- Outer half of a toy robot's left forearm, opaque white.
- Datum: elbow axis; x outward from the robot's middle, y along the forearm, z up. The seam to the inner half is at x = 64.
- Upper arm: face at x = 63.8, with a fluted 6 mm bore whose far end is at 57.7. Two lugs, 42 degrees wide and 2.2 mm high, lie at 4.6 to 6.4 mm radius. Swing: 96 degrees, with clicks.
- Inner half: a 2.2 mm thread-forming screw comes from inside at y = 27; a 2.9 mm peg, 3.4 long, at y = 16.
- Hand: 8 mm stem through the end at y = 46; its collar sits 2 mm behind the end face.
- Trim cone: 5 mm bore, hub 5.5 mm long, seated at x = 77.6, y = 31.6, z = -20.3; snapped on.
- 15 g in the hand, about 0.017 N m at the elbow. 150,000 a year.

Everything on this forearm hangs from this half, so it carries the elbow's pin, the screw boss, the peg's tube and the seat for the cone. It is ABS, moulded with 1.7 mm walls and open at the seam.

The elbow pin is split, with 0.7 mm barbs 11 mm from its root. Prongs that long bend easily, so the root is sunk 4.6 mm behind the seam in a round boss. Down there the prongs are thickened to the width of the barbs. That stretch draws straight out of the mould, and only the free end, beyond the seam, needs slides for its barbs. Two 42-degree stops in the boss meet the upper arm's lugs and leave 96 degrees of swing.

A lug reaches down from the bulb to the cone's place. Its short split pin has 0.4 mm barbs, which the mould reaches through windows at the foot. At the wrist, half of an 8 mm bore closes on the hand's stem when the screw pulls the halves together.

CAD program (build123d, mm):

```python
"""Left outer forearm. It is drawn as the right one, with x outward, and mirrored at the end: in the result outward is -x, and the seam lies at x = -64."""

import math
from functools import cache
from build123d import *

WALL = 1.7
DRAFT = 0.7  # degrees, on every wall along a pull
SLOPE = math.tan(math.radians(DRAFT))
PLAY = 0.2  # running clearance between mouldings
SLIP = 0.125  # all round what is only located
BARB = 0.75  # unless a pin is given its own, as both are here
RIDGE = 0.35
RIDGE_L, ELBOW_RIDGE_L = 2, 1  # of its crest, under the barb
FOREARM = 46
FOREARM_X = 64
PEG_D = 3.2
PEG_L = 3.4
SCREW_D = 2.2
SCREW_PILOT = 1.75
ELBOW_R, ELBOW_X = 8.4, 72
ELBOW_PIN, ELBOW_BARB, ELBOW_FLOOR_X = (6, 11, 2.2), 0.7, 68.6  # diameter, grip and slot
ELBOW_STOP = (4.6, 6.4)
ELBOW_STOP_ANGLE = 42
FOREARM_SIDE = [(9.5, 9.3), (22, 11.9, 40), (39, 14.1, 12), (FOREARM, 13.2)]  # along, radius
SPINE_W, SPINE_PROUD = 4.5, 0.7
LUG = [(12.5, -4), (41.2, -7.5), (42.5, -31, 10.5), (21, -31, 10.5)]
LUG_X, CONE_AT = 72.5, (31.6, -20.3)
CONE_X = 77.6
CONE_NECK_R = 8.5
CONE_PIN = (5, 5.6, 2)  # diameter, grip and slot
WRIST_STEM = 8
FOREARM_SCREW, FOREARM_PEG = (27, 0), (16, 0)
SIDE = Plane.YZ
CUT, KEEP = Mode.SUBTRACT, Mode.INTERSECT


def outline(corners, grow=0.0):
    """A closed wire through corners (u, v) or (u, v, radius), grown outward."""
    points = [Vector(c[0], c[1]) for c in corners]
    turn = math.copysign(1, sum(p.cross(q).Z for p, q in zip(points, points[1:] + points[:1])))
    ways = [(q - p).normalized() for p, q in zip(points, points[1:] + points[:1])]
    tips, cuts, bends = [], [], []
    for k, corner in enumerate(corners):
        a, b = ways[k - 1], ways[k]
        bend = math.atan2(a.cross(b).Z, a.dot(b))
        tips.append(points[k] + Vector(a.Y + b.Y, -a.X - b.X) * (turn * grow / (1 + a.dot(b))))
        radius = max(corner[2] + grow * math.copysign(1, bend * turn), 0.2) if len(corner) > 2 else 0
        cuts.append(radius * math.tan(abs(bend) / 2))
        bends.append(abs(bend))
    count = len(corners)
    room = [min(1, 0.96 * (tips[(k + 1) % count] - tips[k]).length / (cuts[k] + cuts[(k + 1) % count] + 1e-9)) for k in range(count)]
    cuts = [cut * min(room[k - 1], room[k]) for k, cut in enumerate(cuts)]
    edges = []
    for k in range(count):
        start, end = tips[k] - ways[k - 1] * cuts[k], tips[k] + ways[k] * cuts[k]
        if cuts[k]:
            edges.append(Edge.make_three_point_arc(start, tips[k] + (ways[k] - ways[k - 1]).normalized() * (cuts[k] * math.tan(bends[k] / 4)), end))
        edges.append(Edge.make_line(end, tips[(k + 1) % count] - ways[k] * cuts[(k + 1) % count]))
    return Wire(edges)


def other(corners):
    """The same outline on the other side."""
    return [(-c[0], *c[1:]) for c in corners]


def oblong(u0, u1, v0, v1, *radius):
    return [(u0, v0, *radius), (u1, v0, *radius), (u1, v1, *radius), (u0, v1, *radius)]


def stack(corners, levels, plane=Plane.XY):
    """A solid through one outline at levels (height, grow)."""
    return Solid.make_loft([plane.offset(h) * outline(corners, grow) for h, grow in levels], ruled=True)


def pad(corners, start, end, plane=Plane.XY, grow=0.0, draft=DRAFT, edge=0.0):
    """An outline drawn from start to end, narrowing by the draft (widening, if that is negative), with a round edge at the end."""
    solid = stack(corners, [(start, grow), (end, grow - abs(end - start) * math.tan(math.radians(draft)))], plane)
    if edge:
        solid = solid.fillet(edge, solid.faces().sort_by(Axis(plane.origin, plane.z_dir * (end - start)))[-1].edges())
    return solid


def turned(profile, plane=Plane.XY, at=(0, 0), start=0, angle=360):
    """A profile of (radius, height) turned about the plane's normal."""
    return plane.location * Pos(*at) * Rot(0, 0, start) * Solid.revolve(Plane.XZ * Face(outline(profile)), angle, Axis.Z)


def round_pad(radius, start, end, at, edge, plane=Plane.XY):
    """A drafted round boss with a round edge at its end, where it has that radius."""
    return turned([(0, start), (radius + abs(end - start) * SLOPE, start), (radius, end, edge), (0, end)], plane, at, start=20)


def rod(diameter, start, end, plane=Plane.XY, at=(0, 0), draft=DRAFT):
    """A round pin or hole of that diameter at start, narrowing toward end (widening, if the draft is negative)."""
    tip = diameter / 2 - abs(end - start) * math.tan(math.radians(draft))
    return turned([(0, start), (diameter / 2, start), (tip, end), (0, end)], plane, at, start=100)


def slab(x0, x1, y0, y1, z0, z1):
    return Solid.make_box(x1 - x0, y1 - y0, z1 - z0, Plane((x0, y0, z0)))


def barbs(diameter, high, grip, nose, land=0.8):
    """A split pin's head: the bore's circle, set off to each side by the barb's height."""
    r = diameter / 2
    return [turned([(0, grip), (r, grip), (r, grip + land), (0.72 * r, grip + nose), (0, grip + nose)], at=(side * high, 0), start=90) for side in (1, -1)]


def snap_pin(diameter, grip, slot, plane, barb=BARB, collar=0.0, stump=0.0):
    """Two prongs that stand on the plane, spring into a bore and catch behind it. They spread along the plane's x. A collar at the root is as wide as the barbs, and runs out in a cone."""
    r, tip, nose = diameter / 2 - SLIP, diameter / 2 + barb, 0.45 * diameter
    root = [(tip + (collar + 1) * SLOPE, -0.5), (tip + 0.01, collar), (r + 0.4, collar), (r, collar + 0.9)] if collar else [(r - grip * SLOPE, -0.5), (r, grip - 2)]
    with BuildPart() as pin:
        add(turned([(0, -0.5), *root, (r, grip), (0, grip)], start=90))
        for head in barbs(diameter, barb, grip, nose):
            add(head)
        add(pad(oblong(-diameter, diameter, -0.38 * diameter, 0.38 * diameter), -1, grip + nose + 1), mode=KEEP)
        add(pad(oblong(-slot / 2, slot / 2, -diameter, diameter), stump, grip + nose + 1, draft=-DRAFT), mode=CUT)
    return plane.location * pin.part


def snap_windows(diameter, grip, plane, depth=WALL + 1, grow=0.0):
    """The openings at a snap pin's foot, through which the mould reaches the underside of each barb."""
    r = diameter / 2 - SLIP - grow
    with BuildPart() as windows:
        add(turned([(r - (grip + depth) * SLOPE, -depth), (r + 1.35 + 2 * grow, -depth), (r + 1.25 + 2 * grow, grip), (r - 1.5 * SLOPE, grip)], start=90))
        add(slab(-diameter, diameter, -0.38 * diameter - 0.1 - grow, 0.38 * diameter + 0.1 + grow, -depth - 1, grip + 1), mode=KEEP)
    return plane.location * windows.part


def ridges(diameter, grip, plane, high=RIDGE, length=RIDGE_L):
    """A ridge of 90 degrees on each prong of a split pin, just under its barb."""
    crest = diameter / 2 + high
    section = [(crest, 0), (crest - 1.2, 1.2), (crest - 1.2, -1.2)]
    return [stack(corners, [(grip - length - 1.8, -0.39), (grip - length, 0), (grip + 0.3, 0)], plane) for corners in (section, other(section))]


def peg_tube(root, plane, at):
    """The tube that takes the other half's peg."""
    r, way = PEG_D / 2, math.copysign(1, root)
    return turned([(r + 0.3, 0), (r + 1.3, 0), (r + 1.3 + abs(root) * SLOPE, root), (r - (abs(root) - PEG_L) * SLOPE, root), (r, way * (PEG_L - 0.4)), (r, way * 0.3)], plane, at)


ALONG = Plane((FOREARM_X, 0, 0), x_dir=(0, 0, 1), z_dir=(0, 1, 0))  # the forearm's own axis
CONE_SEAT = Plane((CONE_X, *CONE_AT), x_dir=(0, 1, 0), z_dir=(1, 0, 0))
ELBOW_SEAT = Plane((ELBOW_FLOOR_X, 0, 0), x_dir=(0, 0, 1), z_dir=(-1, 0, 0))


def forearm_form(way, inset=0.0):
    """The forearm's bulb with its flat spine, on the outer (1) or inner (-1) side of the seam."""
    (y0, r0), *middle, (y1, r1) = FOREARM_SIDE
    side = [(r0 - inset + 0.3 * inset, y0 + inset), *((c[1] - inset, c[0], c[2]) for c in middle), (r1 - inset, y1 - inset - 0.6, max(1.5 - inset, 0.4))]
    spine = [(min(c[0], FOREARM - 0.7), c[1] + SPINE_PROUD, *c[2:]) for c in FOREARM_SIDE]
    with BuildPart() as form:
        add(turned([(0, y0 + inset - 0.4), *side, (0, y1 - inset)], ALONG, start=-90 * way))
        if not inset:
            add(pad([*spine, *((c[0], -c[1], *c[2:]) for c in reversed(spine))], FOREARM_X - way, FOREARM_X + way * SPINE_W, SIDE, -0.05, 3, 0.6))
    return form.part


@cache
def outer_forearm_form(inset=0.0):
    with BuildPart() as form:
        add(forearm_form(1, inset))
        add(pad(LUG, FOREARM_X - 2, LUG_X - inset, SIDE, -inset, 2, 2.2 - inset))
        add(round_pad(CONE_NECK_R - inset, LUG_X - 4, CONE_X - inset, CONE_AT, 0.5, SIDE))
        top = ELBOW_FLOOR_X + WALL - inset
        add(pad(oblong(0, 14, -6.6, 6.6), FOREARM_X - 3, top - 0.2, SIDE, -inset))
        add(round_pad(ELBOW_R - inset, FOREARM_X - 2.5, top if inset else ELBOW_X, (0, 0), 0.9, SIDE))
    return form.part


def wrist_bore(grow=0.0):
    return rod(WRIST_STEM + 2 * grow, FOREARM - 4, FOREARM + 1, ALONG, draft=0)


def make_right_outer_forearm():
    with BuildPart() as forearm:
        add(outer_forearm_form())
        add(outer_forearm_form(WALL), mode=CUT)
        add(slab(0, FOREARM_X, -20, 60, -50, 30), mode=CUT)
        add(turned([(0, ELBOW_FLOOR_X + WALL), (4.6, ELBOW_FLOOR_X + WALL), (5.6, ELBOW_X + 0.1), (0, ELBOW_X + 0.1)], SIDE), mode=CUT)
        add([snap_pin(*ELBOW_PIN, ELBOW_SEAT, ELBOW_BARB, ELBOW_FLOOR_X - FOREARM_X), *ridges(*ELBOW_PIN[:2], ELBOW_SEAT, length=ELBOW_RIDGE_L)])
        inner, outer = ELBOW_STOP
        add(turned([(outer + PLAY, FOREARM_X + 0.3), (ELBOW_R - 0.7, FOREARM_X + 0.3), (ELBOW_R - 0.65, ELBOW_FLOOR_X + 0.5), (outer + PLAY - 0.06, ELBOW_FLOOR_X + 0.5)], SIDE, start=70))
        for turn in (0, 180):  # stops
            add(turned([(inner + 0.1, FOREARM_X + 0.3), (outer + 0.6, FOREARM_X + 0.3), (outer + 0.6, ELBOW_FLOOR_X + 0.5), (inner, ELBOW_FLOOR_X + 0.5)], SIDE, start=turn - ELBOW_STOP_ANGLE / 2, angle=ELBOW_STOP_ANGLE))
        add(wrist_bore(), mode=CUT)
        add(rod(2.3 * SCREW_D, FOREARM_X, 90, SIDE, FOREARM_SCREW, -DRAFT) & forearm_form(1, WALL / 2))
        add(rod(SCREW_PILOT, FOREARM_X - 1, FOREARM_X + 10.3, SIDE, FOREARM_SCREW, 0.6), mode=CUT)
        add(peg_tube(20, SIDE.offset(FOREARM_X), FOREARM_PEG) & forearm_form(1, WALL / 2))
        add(snap_pin(*CONE_PIN, CONE_SEAT, 0.4))
        add(snap_windows(*CONE_PIN[:2], CONE_SEAT), mode=CUT)
    return forearm.part


part = make_right_outer_forearm()

with BuildPart() as twin:
    add(part)
    mirror(about=Plane.YZ, mode=Mode.REPLACE)

result = twin.part
```
